Between a servo's horn and a foam aileron we need a strong inner end piece, 100 a year, outdoors. It forms the aileron from the fixed wing at x = 252 to the foam at x = 285. Datum: x from the midplane, y forward from the leading edge, z up from the wing's flat underside.

The upper surface passes z = 13.2 at y = −200, 7.4 at −225 and 1.5 at the trailing edge, y = −250. The hinge axis is y = −183, z = 8.5; the wing's face ahead is at y = −181.6. Travel is 20° up and 15° down.

- Hinge leg: 3 mm, 17 mm deep, at x = 280.
- Horn: under x = 270, with a 3 mm peg at y = −193 and a 2.2 mm tapping screw from above at y = −213.
- Torque tube in the foam: 7 mm bore, at y = −206, z = 4.1. A 3 mm hole beside it, at y = −194, z = 7, sets the angle.

At stall the servo puts in 0.44 N·m.

The servo's torque passes through this piece into the tube, and foam would crush under the horn. Sintered PA12 is strong enough, and can copy the wing's section.

A 6.8 mm spigot, 20 mm long, is glued into the tube. At stall its glue sees 440 / (2π × 3.4² × 20) = 0.3 MPa. A 3 mm peg beside it sets the angle to the foam.

The nose begins 1.4 mm behind the hinge axis, with faces that lean back by 10° above and below a small flat. With an upright nose, the upper corner would swing to about 1.4 mm ahead of the axis at 20° up and close the gap. The lean leaves about 1 mm.

The horn's screw head sinks to z = 8.5, with solid material round it and the peg hole. Elsewhere two hollows, open below, leave a 1.2 mm upper skin. The inner end stays 1 mm clear of the fixed wing.

The part in CadQuery (millimetres):

```python
"""Right aileron root."""

import math
from itertools import accumulate
import cadquery as cq

GLUE = 0.1  # bond line, and the play of a glued tube or peg
PLAY = 0.2  # of the spigot in the torque tube, and of the horn's peg in its hole
FAR = 1500
CHORD = 250
EDGE = 1.5
FOIL_TOP = [(0, 6), (2.5, 11), (6, 14.3), (12.5, 18.6), (25, 23.5), (50, 28.2), (75, 29.2), (100, 28.5), (125, 26.3), (150, 22.9), (175, 18.4), (200, 13.2), (225, 7.4), (CHORD, EDGE)]
FOIL_CHIN = [(2.2, 2.2), (7, 0.4), (13, 0)]  # flat from here aft
JOINT_X = 252
RIB_X = 280
RIB_PITCH = 140
GAP, LAND, BEVEL = 1.4, 2.2, 10  # each side of a hinge axis; half height of the nose's flat; its bevel in degrees
PEG, PEG_L = 3, 17  # hinge legs and drive pegs
AILERON_Y = -183
AILERON_Z = 8.5
AILERON_X = (285, 853)
AILERON_HINGES = [RIB_X + k * RIB_PITCH for k in (0, 2, 4)]
AILERON_TUBE = dict(y=-206, z=4.1, d=8, bore=7, length=550)  # torque tube, wound at 45 degrees
AILERON_PEG = (-194, 7)  # clocks the root, whose spigot is glued into the tube
HORN_X = 270
HORN_SCREW_Y = -213
HORN_PEG_Y = -193
HORN_SEAT = 8.5
ROOT_HOLLOWS = [(JOINT_X + 2.5, HORN_X - 5, -232, -188), (HORN_X + 5, AILERON_X[0] - 2, -232, -204)]
PRINTED = 1.2
TAP_CLEAR = 2.5
TAP_HEAD = 4.8


def slab(x0, x1, y0, y1, z0, z1, r):
    """A block between these planes, its upright edges rounded."""
    return (
        cq.Workplane("XY", origin=((x0 + x1) / 2, (y0 + y1) / 2, z0))
        .rect(x1 - x0, y1 - y0)
        .extrude(z1 - z0)
        .edges("|Z")
        .fillet(r)
    )


def peg(plane, start, d, length):
    """A round boss or the tool for a hole."""
    return cq.Workplane(plane, origin=start).circle(d / 2).extrude(length)


def wing_body(x0, x1, lift=0):
    """The wing's section, extruded from x0 to x1."""
    top = [(-a, h + lift) for a, h in FOIL_TOP[::-1]]
    points = top + [(-a, h) for a, h in FOIL_CHIN]
    plain = FOIL_TOP[::-1] + FOIL_CHIN
    run = [0, *accumulate(math.dist(a, b) for a, b in zip(plain, plain[1:]))]
    start = ((top[1][0] - top[0][0]) / run[1], (top[1][1] - top[0][1]) / run[1])
    return (
        cq.Workplane("YZ", origin=(x0, 0, 0))
        .spline(points, tangents=[start, (-1, 0)], parameters=run, scale=False)
        .lineTo(-CHORD, 0)
        .close()
        .extrude(x1 - x0)
    )


def bevel_nose(y, z, x0, x1):
    """Frees a control surface behind its hinge axis, and bevels its nose both ways."""
    back = y - GAP - 20 * math.tan(math.radians(BEVEL))
    return (
        cq.Workplane("YZ", origin=(x0 - 1, 0, 0))
        .polyline([(y - GAP, z - LAND), (y - GAP, z + LAND), (back, z + LAND + 20), (-FAR, z + LAND + 20), (-FAR, z - LAND - 20), (back, z - LAND - 20)])
        .close()
        .extrude(x1 - x0 + 2)
    )


def aileron_body(x0, x1):
    return wing_body(x0, x1).intersect(bevel_nose(AILERON_Y, AILERON_Z, x0, x1))


def make_right_aileron_root():
    root = (
        aileron_body(JOINT_X + 1, AILERON_X[0])
        .union(peg("YZ", (AILERON_X[0], *AILERON_PEG), PEG, PEG_L - 1))
        .union(peg("YZ", (AILERON_X[0], AILERON_TUBE["y"], AILERON_TUBE["z"]), AILERON_TUBE["bore"] - PLAY, PEG_L + 3))
        .edges(">X")
        .chamfer(0.5)
        .cut(peg("XZ", (AILERON_HINGES[0], AILERON_Y - GAP, AILERON_Z), PEG + GLUE, PEG_L))
        .cut(peg("XY", (HORN_X, HORN_SCREW_Y, 0), TAP_CLEAR, 20))
        .cut(peg("XY", (HORN_X, HORN_SCREW_Y, HORN_SEAT), TAP_HEAD, 10))
        .cut(peg("XY", (HORN_X, HORN_PEG_Y, 0), PEG + PLAY, 5))
    )
    inside = wing_body(JOINT_X, AILERON_X[0], -PRINTED)
    for hollow in ROOT_HOLLOWS:
        root = root.cut(slab(*hollow, -1, 20, 2).intersect(inside))
    return root


result = make_right_aileron_root()
```
